We need a cover for the electronics on an exoskeleton's back, 60 a year, for indoor use and wiping down. Take depth from the rear face of the frame's web, height from the hip axis and width from the middle.

The frame's side flanges have inner faces at ±92 mm, outer faces at ±95 and rear edges at depth 57; their inner bends have a 3 mm radius. Boards and leads occupy heights 173 to 505 and reach depth 65. The web offers six 4 mm holes at ±78, heights 228, 345 and 470.

Two handles go in afterwards from behind: 14 mm tubes at ±72, heights 365 and 525. A removable hatch seats at depth 77. Its locating rim is 113 wide, from height 206.5 to 518.5, and its M3 screws stand at ±45, heights 199 and 526. The hatch will be opened for service.

The cover is a large, shallow box needed 60 times a year, so I print it in PA12 and dye it; a mould this size would serve very few parts.

Walls are 2 mm. The back stands at depth 77, leaving 10 mm inside beyond the leads. Its outer edges are rounded 12 mm. Top and bottom walls run forward to the web between the flanges, with 0.4 mm free at each side and 4 mm corners that clear the frame's bends.

Six 10 mm posts reach from back to web. Each has a 2.8 mm pilot hole, so that tapping screws enter from the front and none shows behind.

The opening is 114 × 313 mm, 0.5 mm clear of the hatch's rim all round. Four bosses take threaded M3 inserts, because the hatch screws will be undone often. The handles pass through 15 mm holes.

The model, in OpenSCAD:

```openscad
// Back cover. Closes the electronics in; they are reached through its hatch.
// x is width from the middle, z height from the hip axis; y runs rearward, with the rear face of the web at y = 128, so depth is y - 128

$fn = 96;

WEB_Y = 125;
WEB_T = 3;
WEB_HALF = 95;
FLANGE_BACK = 185;
BACK_Y = 205;
BACK_Z = [168, 547];
BACK_WALL = 2;
BACK_POSTS = [for (x = [-78, 78], z = [228, 345, 470]) [x, z]];
OPENING_HALF = 57;
OPENING_Z = [206, 519];
HATCH_SCREWS = [for (x = [-45, 45], z = [199, 526]) [x, z]];
INSERT = [4, 5.7];
HANDLE_D = 14;
HANDLE_X = 72;
HANDLE_Z = [365, 525];

WEB_BACK = WEB_Y + WEB_T;
HANDLE_HOLES = [for (x = [-1, 1], z = HANDLE_Z) [x * HANDLE_X, z]];

z0 = BACK_Z[0];
z1 = BACK_Z[1];
wall = BACK_WALL;
inner = WEB_HALF - WEB_T - 0.4;
eps = 0.01;

module oblong(u0, u1, v0, v1, r) {
    offset(r = r)
        translate([u0 + r, v0 + r])
            square([u1 - u0 - 2 * r, v1 - v0 - 2 * r]);
}

module disc(d, centres) {
    for (c = centres)
        translate(c) circle(d = d);
}

// Extrudes a sketch in x, z.
module fore_aft(y0, y1) {
    translate([0, y1, 0])
        rotate([90, 0, 0])
            linear_extrude(height = y1 - y0)
                children();
}

// A section through the shell, square in front and with its two rear corners rounded.
module section(half, y0, y1, r) {
    intersection() {
        translate([-half, y0]) square([2 * half, y1 - y0]);
        oblong(-half, half, y0 - 2 * r, y1, r);
    }
}

// A block with its rear edges rounded, the roundings mitred at the corners.
module shell(inset, y0) {
    half_x = WEB_HALF - inset;
    half_z = (z1 - z0) / 2 - inset;
    translate([0, 0, (z0 + z1) / 2])
        intersection() {
            linear_extrude(height = 2 * half_z, center = true)
                section(half_x, y0, BACK_Y - inset, 12 - inset);
            rotate([0, -90, 0])
                linear_extrude(height = 2 * half_x, center = true)
                    section(half_z, y0, BACK_Y - inset, 12 - inset);
        }
}

// The top and bottom plates, which reach forward to the web.
module end_plate() {
    linear_extrude(height = wall)
        hull() {
            for (x = [4 - inner, inner - 4])
                translate([x, WEB_BACK + 4]) circle(4);
            translate([-inner, FLANGE_BACK]) square([2 * inner, 1]);
        }
}

difference() {
    union() {
        difference() {
            shell(0, FLANGE_BACK);
            shell(wall, FLANGE_BACK - 1);
        }
        for (z = [z0, z1 - wall])
            translate([0, 0, z]) end_plate();
        fore_aft(WEB_BACK, BACK_Y - 1) disc(10, BACK_POSTS);
        fore_aft(BACK_Y - 9, BACK_Y - 1) disc(10, HATCH_SCREWS);
    }
    fore_aft(WEB_BACK - eps, WEB_BACK + 13) disc(2.8, BACK_POSTS);
    fore_aft(BACK_Y - 5, BACK_Y + eps) disc(HANDLE_D + 1, HANDLE_HOLES);
    fore_aft(BACK_Y - wall - eps, BACK_Y + eps)
        oblong(-OPENING_HALF, OPENING_HALF, OPENING_Z[0], OPENING_Z[1], 6);
    fore_aft(BACK_Y - 7, BACK_Y + eps) disc(INSERT[0], HATCH_SCREWS);
}
```
